- Holds a gearbox and motor under a travelling carriage, so that the pinion meets a rack above; its position sets the backlash.
- Datum: pinion axis, carriage underside; +y points to the rack.
- Gearbox: 100 mm pilot, four holes for M10 on a 190 mm circle at 45°, flange 160 mm square. The pinion, 82.4 mm across, must pass through.
- Carriage: 20 mm steel with a 120 mm opening on the axis; it may be threaded elsewhere. Sunk screw heads, 20 mm across, lie at (125, −30) and (125, −130).
- A push screw acts toward the rack, 15 mm below the carriage; its block begins at y = −140.
- Adjustment: at least 3 mm each way in y.
- Load: 13 kN along x at the pinion, 66 mm above the datum, when a runaway carriage hits its end stop.
- Yearly need: 40.

The plate has to slide in one direction and then stay put. It is laser cut from 20 mm S235 with its slots; the 100 mm pilot, which centres the gearbox, is bored afterwards. The pinion passes through that bore.

Four slots, 15 mm wide and 23 mm long, point toward the rack and give an M12 screw 5.5 mm each way. Two lie at x = −125, y = ±105. The other two lie at x = 125, y = ±75, so that 29 mm of steel is left between their threads and the sunk heads; at ±105 it would be 9.

Clamped with about 60 kN each, four M12 screws resist 4 × 60 × 0.12 = 29 kN, against 13 kN. That takes screws of class 12.9, and under each a hardened washer 35 mm across and 5 mm thick: an 18 mm head alone bears on only 1.5 mm at each side of a 15 mm slot, and would sink in.

The outline is 300 × 260 mm, which leaves 10 mm to the push screw's block. At 20 mm thick, the edge is deep enough for a screw 15 mm down, and four tapped M10 holes hold the gearbox without nuts.

The model, in FreeCAD:

```python
"""Drive plate. The pinion's axis is z; the gearbox sits on the lower face, z = 0, and the carriage's underside is at z = 20."""

import math
import FreeCAD as App
import Part
from FreeCAD import Vector

EDGE_BREAK = 0.3  # on the long cut edges that a hand meets; they are sanded by hand before painting

DRIVE_PLATE = (300, 260, 20)
DRIVE_SLOT = 8
DRIVE_AT = [Vector(-125, -105, 0), Vector(-125, 105, 0), Vector(125, -75, 0), Vector(125, 75, 0)]
GEARBOX_PILOT = 100
GEARBOX_CIRCLE = 190


def ring(circle, count, start=0):
    turns = [math.radians(start + 360 * k / count) for k in range(count)]
    return [Vector(circle / 2 * math.cos(t), circle / 2 * math.sin(t), 0) for t in turns]


def slot(at, between, width, height):
    """A cutter for a slot along y, through a plate of that height on z = 0."""
    r, y = width / 2, between / 2
    outline = Part.Wire([
        Part.LineSegment(Vector(r, -y, 0), Vector(r, y, 0)).toShape(),
        Part.Arc(Vector(r, y, 0), Vector(0, y + r, 0), Vector(-r, y, 0)).toShape(),
        Part.LineSegment(Vector(-r, y, 0), Vector(-r, -y, 0)).toShape(),
        Part.Arc(Vector(-r, -y, 0), Vector(0, -y - r, 0), Vector(r, -y, 0)).toShape(),
    ])
    cutter = Part.Face(outline).extrude(Vector(0, 0, height + 2))
    return cutter.translated(at - Vector(0, 0, 1))


length, width, thickness = DRIVE_PLATE
part = Part.makeBox(length, width, thickness, Vector(-length / 2, -width / 2, 0))
part = part.makeFillet(12, [e for e in part.Edges if abs(e.CenterOfMass.z - thickness / 2) < 0.01])
part = part.makeChamfer(EDGE_BREAK, [e for e in part.Edges if abs(e.CenterOfMass.z - thickness / 2) > thickness / 2 - 0.01])

for at in DRIVE_AT:  # slots, to set the backlash
    part = part.cut(slot(at, DRIVE_SLOT, 15, thickness))

# gearbox pilot, with a 1 mm lead on the lower face
r, lead = GEARBOX_PILOT / 2, 1
part = part.cut(Part.makeCylinder(r, thickness + 2, Vector(0, 0, -1)))
part = part.cut(Part.makeCone(r + 2 * lead, r, 2 * lead, Vector(0, 0, -lead)))

# M10 through, at the thread's full diameter
for at in ring(GEARBOX_CIRCLE, 4, 45):
    part = part.cut(Part.makeCylinder(10 / 2, thickness + 2, at - Vector(0, 0, 1)))

result = part
Part.show(result)
```
